A solar flap on a satellite lies folded against a sloping skin until it is released, then swings open once. Design the spring that drives it.

- It sits on the flap's 4 mm hinge pin, with 200 mm free along the pin.
- The flap's inner face passes 5.5 mm from the pin's axis and the skin 12.7 mm from it. Both are plain sheet with nothing to hook into.
- Folded, the two are parallel. The flap opens through 103 degrees.
- At least 0.1 N m must remain when open, to hold the flap on its stop.
- Vacuum and sun; no lubricant that evaporates.
- Four a year.

With nothing to hook into, a torsion spring with two straight legs fits best: one presses on the flap, the other on the skin. They are 25 and 30 mm long, which keeps the forces on thin sheet to about 10 N.

The pin sets the coil. Stainless spring wire of 1.4 mm on a 6 mm mean diameter leaves a 4.6 mm bore, so the coil stays free as folding tightens it.

The pin has length to spare, and I use it for 26 turns over about 52 mm. Many turns make a soft spring, whose torque falls less as the flap opens. The rate is 190,000 × 1.4⁴/(64 × 6 × 27) = 70 N mm per radian, legs included. A preload of 110 degrees gives 0.13 N m open, and 0.26 folded. The wire then bears 32 × 260/(π × 1.4³) = 970 MPa before the coil's curvature is counted, so it must be hard-drawn. It is copper-plated after winding.

CAD program (build123d, mm):

```python
"""Flap spring, drawn as fitted with the flap open. Free, it has 110 degrees less wrap: wind it so, or it has no preload."""

from math import asin, atan2, cos, degrees, hypot, radians, sin, sqrt
from typing import NamedTuple
from build123d import *

HALF = 280
FLAP_R, FLAP_Z, FLAP_ANGLE = 292, 122, 32
FLAP_DROP = 5.5


class Coil(NamedTuple):
    """A right-handed torsion spring about z: the first leg leaves the coil at start, the second after wrap."""

    radius: float
    wire: float
    pitch: float
    start: float
    wrap: float
    legs: tuple
    preload: float

    @property
    def height(self):
        return self.pitch * self.wrap / 360

    def leg(self, end):
        """Root and tip of the first (0) or second (1) leg."""
        angle = self.start + end * self.wrap
        root = Vector(*polar(self.radius, angle), end * self.height)
        return root, root + Vector(*polar(self.legs[end], angle + (90 if end else -90)))


def polar(radius, angle):
    return radius * cos(radians(angle)), radius * sin(radians(angle))


def leg_heading(radius, length, offset):
    """The angle at which a spring's leg leaves its coil so that its tip lies offset from the axis."""
    return degrees(asin(offset / hypot(radius, length)) - atan2(radius, length))


def flap_coil(radius=3, wire=1.4, pitch=2, turns=26, legs=(25, 30), preload=110):
    first = leg_heading(radius + wire / 2, legs[0], FLAP_DROP)
    second = leg_heading(radius + wire / 2, legs[1], (FLAP_R + FLAP_Z) / sqrt(2) - HALF)
    start, end = first + 90, FLAP_ANGLE - 135 - second - 90
    return Coil(radius, wire, pitch, start, (end - start) % 360 + 360 * turns, legs, preload)


FLAP_COIL = flap_coil()
coil = FLAP_COIL

(root, tip), (last_root, last_tip) = coil.leg(0), coil.leg(1)
parts = round(coil.wrap / 360)
turn = Edge.make_helix(coil.pitch, coil.height / parts, coil.radius)
turns = [Pos(0, 0, coil.height * k / parts) * Rot(0, 0, coil.start + coil.wrap * k / parts) * turn for k in range(parts)]
with BuildPart() as spring:
    with BuildSketch(Plane(tip, z_dir=root - tip)):
        Circle(coil.wire / 2)
    sweep(path=Wire([Edge.make_line(tip, root), *turns, Edge.make_line(last_root, last_tip)]), is_frenet=True)

result = spring.part
```
